When a wood stove is lit, extra air comes up through a port in its base and must reach a slot at the foot of the fire without mixing with the main air around it. Take the middle of the port, on the base's flat top, as datum. The port is 30 x 11 mm. The slot is 38 mm wide and 8 high, its middle 50 mm up, in an upright wall whose near face is 8.5 mm behind the datum. Two cheeks 42 mm apart stand out from that wall between 36 and 58 mm up, and the channel's roof is 54 mm up. The main air passes in front, so keep within 9 mm ahead of the datum. The part carries no load, sits in hot dry air, and 2,000 are needed a year.

This is a short duct that turns air from a port to a slot, so a length of flat-sided steel tube does it. Stock of 40 x 15 mm with a 1.5 mm wall has a bore of 37 x 12 mm, which clears the 30 x 11 port all round. It fits between the cheeks with 1 mm each side for fire cement, and its front stays 7.5 mm ahead of the datum, out of the main air's way.

The top is sawn at 35 degrees. The front wall stands 53 mm high, 1 mm under the channel's roof. The back wall stops at 42.5 mm, below the slot's lower edge at 46, so the air can only turn back into the slot. The cheeks close the open sides of the mitre.

The foot is square and stands in cement on the base. Sawing is the only shaping; then it is tumbled and painted.

CAD program (FreeCAD, mm):

```python
"""Lighting tube."""

from math import radians, tan

import FreeCAD as App
import Part
from FreeCAD import Vector

TUBE_W, TUBE_D, TUBE_L, TUBE_WALL, TUBE_R, TUBE_MITRE = 40, 15, 53, 1.5, 2, 35  # it stands on the lighting port, and the main air passes in front
TUBE_CUT = TUBE_L - TUBE_D / 2 * tan(radians(TUBE_MITRE))  # its length along the axis


def rounded_bar(width, depth, radius):
    bar = Part.makeBox(width, depth, TUBE_L + 1, Vector(-width / 2, -depth / 2, 0))
    upright = [e for e in bar.Edges if e.BoundBox.ZLength > TUBE_L]
    return bar.makeFillet(radius, upright)


bore = rounded_bar(TUBE_W - 2 * TUBE_WALL, TUBE_D - 2 * TUBE_WALL, TUBE_R - TUBE_WALL)

mitre = Part.makeBox(2 * TUBE_W, 2 * TUBE_W, TUBE_L, Vector(-TUBE_W, -TUBE_W, 0))
mitre.rotate(Vector(0, 0, 0), Vector(1, 0, 0), -TUBE_MITRE)
mitre.translate(Vector(0, 0, TUBE_CUT))

tube = rounded_bar(TUBE_W, TUBE_D, TUBE_R).cut(bore).cut(mitre)

result = tube
Part.show(result)
```
